- Insulates a field coil from the iron pole that it surrounds, in the stator of a small exciter.
- Pole: 34 mm wide and 60 mm long along the shaft, with sharp stamped edges. There are twelve, 30° apart, pointing inward from a yoke of 158 mm inner radius.
- Coil: starts 127 mm from the shaft's axis, on strips between the poles that also support this part, and reaches 26 mm outward, with sides 14 mm thick. Its opening is formed to suit this part. Neighbouring coils must not touch.
- Voltage: pulses of about 150 x 1.41 = 210 V against the earthed pole.
- Temperature: class H, 180 °C. Coil and pole are varnished together.
- Twelve per alternator make 6,000 a year.

Aramid paper stands class H heat. Wound on a mandrel of 64 x 34 mm with 2 mm corner radii, it makes a closed sleeve without an open seam.

A wall of 0.5 mm sees 210 / 0.5 = 420 V/mm, far below what the paper bears. It also costs the coils little room: their inner corners still stand 2 x (127 x sin 15° − 31.5 x cos 15°) = 4.9 mm apart.

Inside, the sleeve measures 64 x 34 mm. It fits the pole's sides but stands 2 mm off each end. Its 2 mm corner radii begin just where the pole stops, so the paper is not bent over the sharp edges.

It is 29 mm high and stands 3 mm out of the coil toward the yoke, which lengthens the path from copper to iron. The yoke curves in to about 157 mm beside the pole, so 1 mm stays free there.

The model, in CadQuery:

```python
"""Exciter liner.

x runs along the shaft. z = 0 is the end 127 mm from the shaft's axis, and +z points outward to the yoke.
"""

import cadquery as cq

EXC_L = 60
EXC_POLE_W = 34
EXC_COIL_H = 26
EXC_LINER_T = 0.5
EXC_LINER_R = 2


def round_exciter_pole(build):
    return (
        cq.Workplane("XY")
        .box(
            EXC_L + 2 * (EXC_LINER_R + build),
            EXC_POLE_W + 2 * build,
            EXC_COIL_H + 3,
            centered=(True, True, False),
        )
        .edges("|Z")
        .fillet(EXC_LINER_R + build)
    )


result = round_exciter_pole(EXC_LINER_T).cut(round_exciter_pole(0))
```
